A machine's power comes in through a closed bay at the rear of its steel cabinet, and this panel fills that bay. The opening between the tubes is 425.8 mm wide and 594.4 mm high. Seen from outside and measured from the centre, right and up, a rotary isolator sits at (0, 150), a mains inlet at (0, -200) and a pendant socket at (-100, -80). All three have 22 mm barrels with a nib 3 mm wide that reaches 12.8 mm above the barrel's centre. An M4 earth stud is pressed in at (130, -240). Hands turn the switch and pull plugs with about 50 N. Thirty are made a year, for indoor use.

Hands push and pull on this panel, so it must not drum or bow. I use 1.9 mm sheet. Compared with 1.21 mm cabinet skin it is (1.9 / 1.21)³ = 3.9 times as stiff, and it needs no folded ribs.

The outline is 424.8 x 593.4 mm, which leaves 0.5 mm at each edge. A sheet of the opening's full size, 425.8 x 594.4 mm, would have no gap, and a frame that welding has drawn in by even 0.5 mm would not take it. Stitches bridge the gap to the tubes. DC01 steel welds to them and takes the same powder coat. A laser cuts outline and holes in one setting.

Each control gets a 22.4 mm hole with a recess 3.2 mm wide that ends 13 mm above the centre. The nib lies in it, so turning the switch or locking a plug does not turn the body. The earth stud has a plain 4 mm hole, and the sheet is masked around it when it is coated, so that the lug touches metal.

The part in CadQuery (millimetres):

```python
"""Mains panel."""

import cadquery as cq

THICK_SHEET = 1.9
PLATE_3 = 3.04
HALF_W, DECK, UNDERSIDE, KNEE = 1250, 800, 120, 748
TUBE = 38.1
TOP_TUBE = 44.45
IN_X = HALF_W - TUBE
FRAME_TOP, FLOOR = DECK - PLATE_3, UNDERSIDE + TUBE
BAND = FRAME_TOP - TOP_TUBE
BAY_H = BAND - FLOOR
BAY_W = IN_X - KNEE - TUBE
WELD_GAP = 0.5  # at each edge, for the stitches to bridge
ISOLATOR_AT, INLET_AT, SOCKET_AT, PANEL_HOLE, PANEL_KEY = (0, 150), (0, -200), (-100, -80), 22.4, (3.2, 13)
MAINS_STUD = (130, -240)


def keyed_holes(panel, points, through):
    """22 mm holes with the key recess of IEC 60947-5-1."""
    return (
        panel
        .pushPoints(points).circle(PANEL_HOLE / 2).cutBlind(through)
        .pushPoints(points).rect(*PANEL_KEY, centered=(True, False)).cutBlind(through)
    )


def make_mains_panel():
    panel = cq.Workplane("XY").box(
        BAY_W - 2 * WELD_GAP, BAY_H - 2 * WELD_GAP, THICK_SHEET, centered=(True, True, False)
    )
    panel = keyed_holes(panel, [ISOLATOR_AT, INLET_AT, SOCKET_AT], THICK_SHEET)
    return panel.pushPoints([MAINS_STUD]).circle(4 / 2).cutBlind(THICK_SHEET)


result = make_mains_panel()
```
